Black spiked collar round the front of a toy robot's neck; hands will brush against it. Datum: neck axis at x = y = 0, heights z above the floor; x forward, mm.
- Neck: 101.6 across above z 182.5, coning out to 115 at z 161, wall 1.5.
- The neck's top edge rises from z 196 in front to 211.5 at y ±44.
- The body's rim lies in a plane through z 219 on the axis that falls 43° to the front. The collar starts above it and ends at x 17.5 on both sides.
- Openings: 3 mm holes at (y, z) 0, 173 and ±24, 182; slots at |y| 47.2–48.8, z 200–203, through the 2.4 mm thick rim beside the ends. Their far sides can be reached before the body is closed.
- To be hidden: windows at ±25°, z 188–191, and screw-post holes at y ±14.5, z 177.
- 30,000 a year.

Thirty-nine spikes point radially, up to 64° away from the middle. In a hard plastic the outer ones would lock in a mould that opens forward. In TPE they flex out, and they also give way under a hand. Each is 5 mm long with a blunt 0.9 mm tip.

The band is 1.4 mm thick on the drum and 2.5 mm on the cone, measured level, which covers windows and post holes. Its top stays 0.6 mm under the neck's edge.

No cement is needed. Three pegs reach 8 mm inside the neck and have slim noses, by which they are pulled through the 3 mm holes. Behind each nose a 4.2 mm barb then holds. A soft band would lift at its ends, so each end has a tongue through its slot with a 0.8 mm barb.

CAD program (CadQuery, mm):

```python
"""Collar."""

from math import cos, radians, sin, sqrt
import cadquery as cq

WALL = 2.4
RIM_Z, RIM_SLOPE = 219, 43  # the rim's plane: its height on the axis, and its fall to the front
NECK_R, NECK_WALL, NECK_KNEE = 50.8, 1.5, 182.5
NECK_FOOT_R, NECK_FOOT = 57.5, 161
NECKLINE = [(0, 196), (10, 196.5), (20, 198.5), (29, 203), (37, 208.5), (44, 211.5), (56, 212.5)]  # y, z
GLUE = 0.05  # gap between collar and body; no cement goes in it
COLLAR_T, COLLAR_LAP, COLLAR_END = 1.4, 1.1, 17.5
COLLAR_GROOVES = (10, 30, 50)  # degrees from the front, a pair each
COLLAR_PEGS, COLLAR_PEG, COLLAR_NOSE = [(0, 173), (24, 182)], 3, 8  # y, z of the barbed pegs, which are pulled through by their noses
COLLAR_TAB, COLLAR_BARB = (47.2, 48.8, 200, 203), 0.8  # y and z of the tongue that tucks each end through the rim
SPIKE_D, SPIKE_TIP, SPIKE_L = 2.5, 0.9, 5
SPIKES = {0: (169, 175, 180, 185, 192), 11: (168.5, 176), 14: (184.5, 193), 21: (171, 176.5), 27: (185, 192), 34: (185, 193, 201), 48: (191, 200, 206.5), 56: (197, 207), 64: (208.5,)}  # degrees: heights
UP = (0, 0, 1)
AHEAD = (1, 0, 0)
RIM = cq.Plane(origin=(0, 0, RIM_Z), xDir=(0, 1, 0), normal=(sin(radians(RIM_SLOPE)), 0, cos(radians(RIM_SLOPE))))
SIDES = (1, -1)  # left, right


def block(x0, x1, y0, y1, z0, z1):
    box = cq.Workplane("XY").box(abs(x1 - x0), abs(y1 - y0), abs(z1 - z0), centered=False)
    return box.translate((min(x0, x1), min(y0, y1), min(z0, z1)))


def turned(profile, at=(0, 0, 0), way=UP):
    """A profile of (radius, height) revolved about way."""
    solid = cq.Workplane("XZ").polyline(profile).close().revolve(360, (0, 0, 0), (0, 1, 0))
    return cq.Workplane(obj=solid.val().moved(cq.Location(cq.Plane(origin=at, normal=way))))


def paired(points):
    """Half an outline (y, z), from the middle outward, with its mirror image."""
    return [(-y, z) for y, z in points[:0:-1]] + list(points)


def over_rim(lift=0):
    """All that lies over the rim's plane."""
    return cq.Workplane(RIM).workplane(offset=lift).rect(300, 300).extrude(200 - lift)


def over_neckline(lift=0):
    line = [(y, z + lift) for y, z in paired(NECKLINE)]
    return cq.Workplane("YZ").spline(line).lineTo(line[-1][0], 230).lineTo(line[0][0], 230).close().extrude(90)


def neck(grow, top=216):
    """The neck's cone and drum as a solid, grown from its outer face."""
    return turned([(0, NECK_FOOT), (NECK_FOOT_R + grow, NECK_FOOT), (NECK_R + grow, NECK_KNEE), (NECK_R + grow, top), (0, top)])


def collar_pegs():
    """Where the collar's pegs leave the inside of the neck."""
    inside = lambda z: NECK_R - NECK_WALL + (NECK_FOOT_R - NECK_R) * max(NECK_KNEE - z, 0) / (NECK_KNEE - NECK_FOOT)
    return [(sqrt(inside(z + COLLAR_PEG / 2) ** 2 - (abs(y) + COLLAR_PEG / 2) ** 2), y, z) for y, z in paired(COLLAR_PEGS)]


def collar_tab(side):
    """The tongue at one end of the collar."""
    y0, y1, z0, z1 = COLLAR_TAB
    return block(COLLAR_END - COLLAR_NOSE - 2, COLLAR_END + 5, side * y0, side * y1, z0, z1)


def collar_radius(z):
    if z > NECK_KNEE:
        return NECK_R + GLUE + COLLAR_T
    return NECK_R + GLUE + COLLAR_T + COLLAR_LAP + (NECK_FOOT_R - NECK_R) * (NECK_KNEE - z) / (NECK_KNEE - NECK_FOOT)


inner, outer = NECK_R + GLUE, collar_radius(200)
collar = turned([(NECK_FOOT_R + GLUE, NECK_FOOT), (collar_radius(NECK_FOOT), NECK_FOOT), (collar_radius(NECK_KNEE - 1), NECK_KNEE - 1), (outer, NECK_KNEE), (outer, 214), (inner, 214), (inner, NECK_KNEE)])
collar = collar.cut(block(-70, COLLAR_END, -70, 70, 150, 220)).cut(over_neckline(-0.6))
collar = collar.intersect(over_rim(0.15))

for angle in COLLAR_GROOVES:
    grooves = (
        cq.Workplane("XY", origin=(0, 0, NECK_KNEE + 0.5))
        .polarArray(outer + 0.1, -angle, 2 * angle, 2)
        .circle(0.6)
        .extrude(32)
    )
    collar = collar.cut(grooves)

spike = [(0, -0.6), (SPIKE_D / 2 + 0.1, -0.6), (SPIKE_TIP / 2, SPIKE_L - 0.3), (0, SPIKE_L)]
spikes = cq.Workplane("XY")
for angle, heights in SPIKES.items():
    for s in SIDES if angle else (1,):
        way = cq.Vector(cos(radians(s * angle)), sin(radians(s * angle)), 0)
        for z in heights:
            spikes.add(turned(spike, way * collar_radius(z) + cq.Vector(0, 0, z), way))
collar = collar.union(spikes)

r = COLLAR_PEG / 2
peg = [(0, -COLLAR_NOSE), (r - 0.6, -COLLAR_NOSE), (r - 0.4, -2.4), (r + 0.6, -0.4), (r + 0.6, -0.1), (r + 0.1, -0.1), (r + 0.1, 8), (0, 8)]
for at in collar_pegs():
    collar = collar.union(turned(peg, at, AHEAD).intersect(neck(COLLAR_T / 2)))

_, y, z0, z1 = COLLAR_TAB
for side in SIDES:
    wedge = [(COLLAR_END - COLLAR_NOSE, y - 0.2), (COLLAR_END - 4.5, y + COLLAR_BARB), (COLLAR_END, y + COLLAR_BARB), (COLLAR_END, y - 0.2)]
    barb = cq.Workplane("XY", origin=(0, 0, z0)).polyline([(a, side * b) for a, b in wedge]).close().extrude(z1 - z0)
    collar = collar.union(collar_tab(side).cut(over_rim(0.6))).union(barb.cut(over_rim(-WALL - GLUE)))

result = collar
```
